Rivets in pairs hold the folded arms of a hand clamp to the solid tangs of its jaws.

- Each passes through two sheet walls of 1.8 mm, 10.8 mm apart over their outsides, with a 7 mm steel tang between them. All holes are 6.1 mm.
- The pitch in a pair is 16 mm. At the worst pair the arm brings 118 Nm and 500 N, with both walls sharing the load.
- The joint must stay tight and never be undone.
- Heads may stand no more than 3 mm off each wall, since clamps are used side by side.
- The second end is formed cold at assembly, with the neighbours already plated.
- Eight go into each clamp: 160,000 a year.

The worse rivet of the pair takes 118.5 Nm / 16 mm + 250 N = 7.7 kN. On two shear planes of a 6 mm shank that is 136 MPa.

The steel must carry this and still spread into a head without cracking. 23MnB4 cold-heading wire does both: left soft, it yields at about 400 MPa, or some 230 MPa in shear. A hardened rivet would be stronger, but its tail could split when set.

It is drawn as set, with a dome 8.5 mm across and 1.8 mm high at each end of the 10.8 mm grip. Each dome holds as much steel as 1.9 mm of shank, so the tail is short and spreads to only 1.42 times its diameter. The first head is cold headed and the piece is barrel plated before it is set.

CAD program (CadQuery, mm):

```python
"""Arm rivet."""

import math

import cadquery as cq

RIVET_D = 6
SMALL_HEAD = (8.5, 1.8)
ARM_T = 1.8
ARM_GAP = 7.2
ARM_W = ARM_GAP + 2 * ARM_T
size = SMALL_HEAD
grip = ARM_W

head, high = size
top = grip / 2 + high
dome_r = ((head / 2) ** 2 + high**2) / (2 * high)
half_angle = math.asin(head / 2 / dome_r) / 2
dome_mid = (
    dome_r * math.sin(half_angle),
    top - dome_r + dome_r * math.cos(half_angle),
)

rivet = (
    cq.Workplane("XZ")
    .moveTo(0, 0)
    .lineTo(RIVET_D / 2, 0)
    .lineTo(RIVET_D / 2, grip / 2)
    .lineTo(head / 2, grip / 2)
    .threePointArc(dome_mid, (0, top))
    .close()
    .revolve(360, (0, 0, 0), (0, 1, 0))
    .mirror("XY", union=True)
)

result = rivet
```
